- 300,000 a year, each sterile, used once and thrown away; 15 g at most.
- Holds twelve different water-based reagents, 3 ml each, visible from outside and safe at a 10° tilt.
- Pipette tips enter from above in one row at 9 mm pitch, centred on the piece. They are up to 7 mm across, 1 mm at the end, and push with 20 N in all. They must draw while touching the floor and leave at most 5 µl.
- It hangs in a base. Datum: centre of the base's flat rim. A lip round the rim encloses 141.6 × 40.6 mm with 3 mm corners.
- The rim's opening is 129.6 × 30.5 mm. Below it the long walls lean in 20° and the ends 25°. A V floor is lowest 23.7 mm down and rises at 12°.
- Fingers lift it by the middle of its long edges.

Clear medical polystyrene shows the level and survives irradiation, and injection moulding gives single dividers between wells. At 0.7 mm on top with 0.5° of draft, they leave 7.9 mm at the floor for a 7 mm tip.

Each well is 29 mm wide at the mouth and 23 mm deep. Its walls lean 20°, and 10° shoulders drain into a round trough. It holds 3.7 ml, of which 3.1 ml stays in at 10°. Grooves 0.2 mm deep stop a tip from sealing on the floor and hold about 2 µl.

The wall is 0.6 mm. The keel is 0.8 mm thick, so 0.6 mm stays under the grooves, and flutes behind the dividers' ends keep the wall even. A 141 × 40 mm flange carries the load to the rim, with ribs under its end tabs.

The keel passes 0.5 mm above the base's floor. Its end edges are rounded to 1.1 mm, which keeps them 0.3 mm clear of the base's leaning ends; sharp edges would touch.

The part in build123d (millimetres):

```python
"""Insert. z = 0 is the top of its flange, 0.6 mm above the base's rim."""

from math import cos, radians, tan
from build123d import *

FLANGE_L, FLANGE_W, FLANGE_R = 141, 40, 3.5
SKIN, ROOT_R = 0.6, 0.25  # wall, and the small blend at edges and roots
WELLS, PITCH = 12, 9  # pitch 9: the tips of 8- and 12-channel pipettes
WELL_W, WELL_R = 29, 1.5
WELL_LEAN = 20  # 3.7 ml to the brim: 3 ml stand 3 mm under it, and stay in at a tilt of 10 degrees
DIVIDER = 0.7  # its round crest is all the lead-in that it has room for
DIVIDER_DRAFT = 0.5
FLUTE_R = 1  # a flute behind each end of a divider keeps the wall even
WELL_DEPTH, TROUGH_R = 23, 1.5  # round trough that gathers the last liquid
STEP_DEPTH, STEP_SLOPE, BLEND = 22.3, 10, 0.5  # two steps that drain into it
GROOVE_W, GROOVE_DEPTH, GROOVE_DRAFT = 0.4, 0.2, 15  # grooves that keep a tip from sealing on the floor
KEEL_R = TROUGH_R + GROOVE_DEPTH + SKIN  # the trough's outside: a full wall stays under the grooves
RINGS, RING_PITCH, RING_D = 3, 2.25, 2  # each a ring over a cross
RIBS, RIB_PITCH, RIB_SPAN = 4, 8.6, 128  # they frame three fields under each end tab
RIB_T, RIB_H, RIB_DRAFT = 0.6, 1.2, 2  # their section


def slope(angle):
    return tan(radians(angle))


def across(thickness, angle):
    """A leaning wall's thickness, measured square to the axis that it leans from."""
    return thickness / cos(radians(angle))


def vee(grow, depth, floor_slope):
    """Corners of a section with a well's leaning walls and a V floor, grown outward; its mouth is at 0."""
    y, z = WELL_W / 2 + across(grow, WELL_LEAN), depth + across(grow, floor_slope)
    knee = (y - z * slope(WELL_LEAN)) / (1 - slope(WELL_LEAN) * slope(floor_slope))
    knee_z = knee * slope(floor_slope) - z
    return [(0, -z), (knee, knee_z), (y, 0), (-y, 0), (-knee, knee_z)]


def tub(section, length, end_lean, corner, blend):
    """A section between two leaning ends, rounded at its corners and round its floor."""
    with BuildPart() as body:
        extrude(section, length / 2, both=True)
        for side in (1, -1):
            split(bisect_by=Plane((side * length / 2, 0, 0), z_dir=(side, 0, -slope(end_lean))), keep=Keep.BOTTOM)
        fillet([e for e in body.edges() if e.bounding_box().size.Z > WELL_DEPTH / 2], corner)
        fillet(body.edges().filter_by(Axis.X).group_by(Axis.Z)[-2], blend)
    return body.part


def stepped(wall, length):
    """A well with two steps and a round trough, grown by wall."""
    with BuildSketch(Plane.YZ) as section:
        Polygon(vee(wall, STEP_DEPTH, STEP_SLOPE), align=None)
        with Locations((0, TROUGH_R - WELL_DEPTH)):
            Circle(KEEL_R if wall else TROUGH_R)
        fillet(section.vertices().group_by(Axis.Y)[-3], BLEND)
    return tub(section.sketch, length + 2 * wall, DIVIDER_DRAFT, WELL_R + wall, BLEND + wall)


def well():
    """The room of one well, with the drafted grooves in its floor."""
    trough = Axis((0, 0, TROUGH_R - WELL_DEPTH), (1, 0, 0))
    ring_r = (RING_D - GROOVE_W) / 2
    flank = [(GROOVE_W / 2 + z * slope(GROOVE_DRAFT), z - WELL_DEPTH) for z in (-2 * GROOVE_DEPTH, TROUGH_R / 2)]
    groove = Polygon(*flank, *[(-x, z) for x, z in flank[::-1]], align=None)
    with BuildPart() as group:
        revolve(Plane.XZ * Pos(ring_r, 0) * groove, Axis.Z)
        revolve(Plane.XZ * groove, trough)
    with BuildPart() as grooves:
        with GridLocations(RING_PITCH, 0, RINGS, 1):
            add(group.part)
        extrude(Plane.YZ * groove, (RINGS - 1) * RING_PITCH / 2 + ring_r, both=True)
        with Locations(trough.position):
            Cylinder(TROUGH_R + GROOVE_DEPTH, PITCH, rotation=(0, 90, 0), mode=Mode.INTERSECT)
    return stepped(0, PITCH - DIVIDER) + grooves.part


def flutes():
    """The flutes in the outside of the leaning walls, one wall deep."""
    down = Plane((0, WELL_W / 2, 0), x_dir=(1, 0, 0), z_dir=(0, slope(WELL_LEAN), 1))
    with BuildPart() as body:
        with BuildSketch(down):
            with Locations((0, FLUTE_R)), GridLocations(PITCH, 0, WELLS - 1, 1):
                Circle(FLUTE_R)
        extrude(amount=-across(WELL_DEPTH + SKIN, WELL_LEAN))
        split(bisect_by=Plane.XY.offset(-SKIN), keep=Keep.BOTTOM)
        mirror(about=Plane.XZ)
    return body.part


room, hollows = well(), flutes()
with BuildPart() as insert:
    # Flange with a round edge for the fingers, and the fluted block of wells under it
    with BuildSketch():
        RectangleRounded(FLANGE_L, FLANGE_W, FLANGE_R)
    extrude(amount=-SKIN)
    fillet(insert.edges().filter_by(Plane.XY), ROOT_R)
    add(stepped(SKIN, WELLS * PITCH - DIVIDER))
    fillet(insert.faces().filter_by(Axis.Z).sort_by(Axis.Z)[0].inner_wires().edges(), ROOT_R)
    add(hollows, mode=Mode.SUBTRACT)
    # Ribs under the end tabs
    with BuildSketch(Plane.XY.offset(-SKIN)):
        with GridLocations(0, RIB_PITCH, 1, RIBS):
            Rectangle(RIB_SPAN, RIB_T)
    extrude(amount=-RIB_H, taper=RIB_DRAFT)
    with BuildSketch(Plane.XY.offset(-SKIN)):
        with GridLocations(RIB_SPAN - RIB_T, 0, 2, 1):
            Rectangle(RIB_T, (RIBS - 1) * RIB_PITCH + RIB_T)
    extrude(amount=-RIB_H, taper=RIB_DRAFT)
    # Wells, with rounded mouths
    with GridLocations(PITCH, 0, WELLS, 1):
        add(room, mode=Mode.SUBTRACT)
    fillet(insert.faces().sort_by(Axis.Z)[-1].inner_wires().edges(), ROOT_R)

result = insert.part
```
